- Closes the battery bay in the belly of a robotic mower. Dealers open it to change the pack.
- Datum: the flat face round the bay's opening, looking down on the ground 66 mm below.
- Opening: 132 × 72, corners of radius 10.
- Four M4 threads in that face, at 158 × 36 centres about the opening's middle.
- A foam gasket, 2 thick and 6 wide, runs round the opening and seals when squeezed to 1.3 all the way round.
- Inside the bay, screw heads of the battery strap come down to 2 mm above the face, 58 either side of the middle.
- The pack hangs on its strap, not on the hatch.
- Grass, stones, a garden hose from below (IPX5).
- 20,000 a year.

The gasket decides this part: it has to stay evenly squeezed between screws 158 mm apart. A plain 3 mm plate would bow. Four outside ribs, 10 mm deep, run almost from end to end and make it well over ten times as stiff, and they also take the knocks from stones.

Round each screw a pad stands 1.3 mm high and lands on the face, so the squeeze is right however hard the screw is driven. A 2 mm wall reaches 2.5 mm into the opening, centres the hatch and backs the gasket's inner edge. Four low ribs on the inside run across the others and stay clear of the strap's screw heads.

PP-GF30 doesn't swell in wet grass. The part is injection moulded, and everything draws straight from two halves, parted at the gasket face. The plate is 174 × 84 with 4.5 mm screw holes.

CAD program (CadQuery, mm):

```python
"""Hatch. The origin lies under the middle of the opening, on the plate's gasket face: 1.3 below the face round the bay once fitted. +z points up into the bay."""

import math
import cadquery as cq


def tan(degrees):
    return math.tan(math.radians(degrees))


DRAFT = 1.0
CLEAR = {2.9: 3.2, 3.5: 3.9, 4.2: 4.6, 3: 3.4, 4: 4.5}
BAY_W = 132
BAY_L = 72
HATCH_W, HATCH_L, HATCH_T, HATCH_HOLES = 174, 84, 3, (158, 36)
GASKET_FITTED = 1.3


def outline(w, length, r, grow=0):
    """A rounded rectangle, moved outward by grow."""
    return cq.Sketch().rect(w + 2 * grow, length + 2 * grow).vertices().fillet(r + grow)


def prism(w, length, r, root, tip, grow=0, draft=DRAFT):
    """A drafted solid: the outline holds at the height root, and narrows toward tip."""
    h = abs(tip - root)
    return (
        cq.Workplane("XY", origin=(0, 0, root))
        .placeSketch(
            outline(w, length, r, grow),
            outline(w, length, r, grow - h * tan(draft)).moved(cq.Location(cq.Vector(0, 0, tip - root))),
        )
        .loft(ruled=True)
    )


def wall_on(w, length, r, root, tip, outer, inner):
    """A drafted wall along an outline."""
    way = math.copysign(1, tip - root)
    cavity = prism(w, length, r, tip + way, root - way, inner + abs(tip - root) * tan(DRAFT))
    return prism(w, length, r, root, tip, outer).cut(cavity)


def rib(w, length, root, tip, x=0, y=0):
    """A drafted rib, w by length in plan at its tip."""
    grow = abs(tip - root) * tan(0.6)
    return (
        cq.Workplane("XY", origin=(x, y, root))
        .rect(w + 2 * grow, length + 2 * grow)
        .workplane(offset=tip - root)
        .rect(w, length)
        .loft(ruled=True)
    )


hatch = prism(HATCH_W, HATCH_L, 16, 0, -HATCH_T, draft=2)
hatch = hatch.union(wall_on(BAY_W, BAY_L, 10, -1, GASKET_FITTED + 2.5, -0.5, -2.5))

boss_h = GASKET_FITTED + 1
bosses = (
    cq.Workplane("XY", origin=(0, 0, -1))
    .rarray(*HATCH_HOLES, 2, 2)
    .circle(8 / 2 + boss_h * tan(DRAFT))
    .extrude(boss_h, taper=DRAFT)
)
hatch = hatch.union(bosses)

for x in (-36, -12, 12, 36):
    hatch = hatch.union(rib(1.8, BAY_L - 3, -1, 3, x=x))
for y in (-38, -10, 10, 38):  # keep the gasket squeezed between the screws
    hatch = hatch.union(rib(HATCH_W - 18, 1.8, -1, -HATCH_T - 10, y=y))

screw_holes = (
    cq.Workplane("XY", origin=(0, 0, -HATCH_T))
    .rarray(*HATCH_HOLES, 2, 2)
    .circle(CLEAR[4] / 2)
    .extrude(HATCH_T + GASKET_FITTED)
)
hatch = hatch.cut(screw_holes)

result = hatch
```
